Behind a fan-cooled motor, this guard keeps fingers off a plastic fan at 1,750 rpm, lets its air in and turns it forward along the frame, 165 mm across, with no opening wider than 8 mm. Measured back from the frame's rear end, the fan, 144 mm across, reaches 54 mm and the shaft 57 mm; three lugs with faces 88.4 mm from the axis take M4 screws, at 16.5 mm for those at the top and 120° round, clockwise seen from behind, and at 11 mm for the one at 240°. The mounting surface is 88.9 mm below the axis, the room is 200 mm wide and ends 104 mm behind the frame, and 20,000 covers are needed a year.

A deep cup with a closed, pierced end suits drawing, and 20,000 a year pays for the die. The cup is 180 mm across and 64 mm deep in 1.5 mm DC01. Its blank is at most √(180² + 4 × 180 × 64) = 280 mm, or 1.56 times the cup, which one stroke can draw over the 20 mm corner.

The inside radius is 88.5 mm. That gives 0.1 mm of play on the lugs and a ring up to 6 mm wide round the frame, through which the air leaves forward.

A full circle would reach 1.1 mm below the mounting surface. The underside is therefore flattened at 88 mm from the axis, 0.9 mm clear. The odd screw hole lets the cover fit only with this flat underneath.

Air enters through 42 radial slots in two rings, each 6 mm wide, about 4,800 mm² in all. They are pierced after drawing, so the draw cannot stretch them. The grille stays 6.5 mm behind the shaft's end.

CAD program (build123d, mm):

```python
"""Fan cover. It lies about z, the motor's axis: z points forward, with the frame's rear end at z = -232, and x is up.
Angles run clockwise from the top, seen from behind."""

from math import cos, radians, sin
from build123d import *

COVER_R, COVER_MOUTH, COVER_END, COVER_CORNER = 90, -233, -297, 20
COVER_SHEET = 1.5
COVER_FLAT = 88  # keeps the cover above the mounting surface
COVER_SCREWS = ((0, -248.5), (120, -248.5), (240, -243))  # the one at 240 degrees is staggered, so that the cover fits one way only
GRILLE_SLOT, GRILLE = 6, ((14, 25, 38), (28, 48, 63))  # rings of slots: count, from, to
SCREW_HOLE = 4.6


def polar(r, angle):
    return r * cos(radians(angle)), r * sin(radians(angle))


def radial(r, angle, z):
    """A place on the cylinder of radius r: its z points outward, its x along the motor."""
    return Plane((*polar(r, angle), z), x_dir=(0, 0, 1), z_dir=(*polar(1, angle), 0)).location


def cover_form(inset, mouth=COVER_MOUTH):
    """The cover as a solid: its outside (inset = 0) or its inside (inset = the sheet)."""
    with BuildPart() as form:
        with BuildSketch(Plane.XY.offset(mouth)) as section:
            Circle(COVER_R - inset)
            with Locations((-COVER_FLAT + inset - 5, 0)):
                Rectangle(10, COVER_R, mode=Mode.SUBTRACT)
            fillet(section.vertices().group_by(Axis.X)[0], 2 * COVER_CORNER - inset)
        extrude(amount=COVER_END + inset - mouth)
        fillet(form.edges().group_by(Axis.Z)[0], COVER_CORNER - inset)
    return form.part


with BuildPart() as cover:
    add(cover_form(0))
    add(cover_form(COVER_SHEET), mode=Mode.SUBTRACT)
    with BuildSketch(Plane.XY.offset(COVER_END)):
        for count, inner, outer in GRILLE:
            with PolarLocations((inner + outer) / 2, count):
                SlotCenterToCenter(outer - inner, GRILLE_SLOT)
    extrude(amount=COVER_SHEET, mode=Mode.SUBTRACT)
    with Locations(*[radial(COVER_R, a, z) for a, z in COVER_SCREWS]):
        Hole(SCREW_HOLE / 2, 3)

result = cover.part
```
